A sliding table runs in a channel-shaped bed. A block across each end of the bed stops it if it overruns. Datum: bed centreline at its underside; x across, y up, in mm.

- Seats: two ribs with tops at y 14 and M4 threads at x ±34, 5 in from the bed's end. A lip rises to y 15 from x ±41.5 outward.
- Bed walls: inner faces at x ±54, tops at y 28.5. A cover begins at y 39.
- Buffer: 15 long, M4 stud, at x 14, y 33. Its tip must stand 25 in from the bed's end.
- Stop force: 530 N on the buffer.
- Belt tension: at one end, an M4 cap screw at x 0, y 19 pulls outward on the belt's idler with 250 N; its head may not stand proud.
- End plate: M4 screws at x ±45, y 27.
- Both ends use the same block: 600 a year.

The buffer's length and tip position leave exactly 10 mm, so that is the thickness. I mill the block from 6061-T6 plate.

It has two widths. The foot, 82.8 mm wide, stands on the ribs and clears their lips by 0.1 each side. From y 20 up it widens to 107, which leaves 0.5 to each bed wall and makes room for the end plate's threads at x ±45. The inner corners have a 3.5 radius for the cutter.

Two M4 screws go down through the full height, with heads sunk 7 mm. The buffer pushes 19 mm above the seat and tips the block about its outer edge, 5 mm from the screws: 530 × 19 / 5 = 2.0 kN. The buffer stands off centre, so the nearer screw takes 48/68 of that, 1.4 kN, which is within an M4's preload.

The tension screw's head lies in a 4.5 mm deep counterbore. In the block at the other end that hole stays empty.

The part in build123d (millimetres):

```python
"""Y end block."""

import math
from functools import cache
from build123d import *

BLOCK_W = 30
PLATE_T = 8
PLATE_W = BLOCK_W + PLATE_T
BELT_W = 19
BUFFER_W = 33
RAIL_15 = (15, 10, 40)
BLOCK_15H = (32, 58.8, 16, 4, 25, 25, 4)
Y_RAIL_V = 34
Y_PLATE_SCREW = (45, 27)
END_BLOCK_T, END_BLOCK_HALF = 10, 53.5
Y_BUFFER_V = 14  # the buffers stand aside, clear of the pulley and of the idler's take-up
UP, DOWN, RIGHT, LEFT, BACK, FRONT = (Vector(*v) for v in ((0, 0, 1), (0, 0, -1), (1, 0, 0), (-1, 0, 0), (0, 1, 0), (0, -1, 0)))
ORIGIN, CUT, STANDING = (0, 0, 0), Mode.SUBTRACT, (Align.CENTER, Align.CENTER, Align.MIN)
CLEAR = {3: 3.4, 4: 4.5, 5: 5.5, 6: 6.6}
SUNK = {3: (6.2, 3.5), 4: (8, 4.5), 5: (9.5, 5.3), 6: (10.5, 6.5)}  # counterbores for ISO 4762 heads


def at(point, way=UP):
    """A place whose z points that way."""
    way = Vector(way)
    return Location(Plane(Vector(*point), x_dir=BACK if abs(way.X) > 0.99 else RIGHT - way * way.X, z_dir=way))


def grid(along, across, z=0, centre=(0, 0)):
    """The corners of a rectangle of holes."""
    return [(centre[0] + x, centre[1] + y, z) for x in sorted({-along / 2, along / 2}) for y in sorted({-across / 2, across / 2})]


def rod(d, length, points=(ORIGIN,), way=UP, mode=Mode.ADD):
    with Locations(*[at(p, way) for p in points]):
        Cylinder(d / 2, length, align=STANDING, mode=mode)


def drill(points, way, d, depth):
    rod(d, depth, points, way, CUT)


def counterbore(points, way, m, depth, sunk=None):
    drill(points, way, CLEAR[m], depth)
    drill(points, way, SUNK[m][0], sunk or SUNK[m][1])


def strip(x0, x1, y0, y1, mode=Mode.ADD):
    """A rectangle in a sketch, by its edges."""
    with Locations((min(x0, x1), min(y0, y1))):
        Rectangle(abs(x1 - x0), abs(y1 - y0), align=Align.MIN, mode=mode)


def corners(sketch, *points):
    return [v for v in sketch.vertices() if any(math.dist((v.X, v.Y), p) < 0.01 for p in points)]


Y_SEAT = BLOCK_W - BLOCK_15H[2]


@cache
def make_y_end_block():
    """x across the bed, y up from its underside, z toward the bed's end."""
    foot = Y_RAIL_V + RAIL_15[0] / 2 - 0.1
    with BuildPart() as end:
        with BuildSketch() as outline:
            strip(-foot, foot, Y_SEAT, PLATE_W)
            strip(-END_BLOCK_HALF, END_BLOCK_HALF, Y_SEAT + 6, PLATE_W)
            fillet(corners(outline, (-foot, Y_SEAT + 6), (foot, Y_SEAT + 6)), 3.5)
        extrude(amount=END_BLOCK_T / 2, both=True)
        counterbore([(0, BELT_W, END_BLOCK_T / 2)], DOWN, 4, END_BLOCK_T)
        drill([(Y_BUFFER_V, BUFFER_W, END_BLOCK_T / 2)], DOWN, 4, END_BLOCK_T)
        drill(grid(2 * Y_PLATE_SCREW[0], 0, END_BLOCK_T / 2, (0, Y_PLATE_SCREW[1])), DOWN, 4, END_BLOCK_T)
        counterbore(grid(2 * Y_RAIL_V, 0, 0, (0, PLATE_W)), FRONT, 4, PLATE_W - Y_SEAT, 7)
    return end.part


result = make_y_end_block()
```
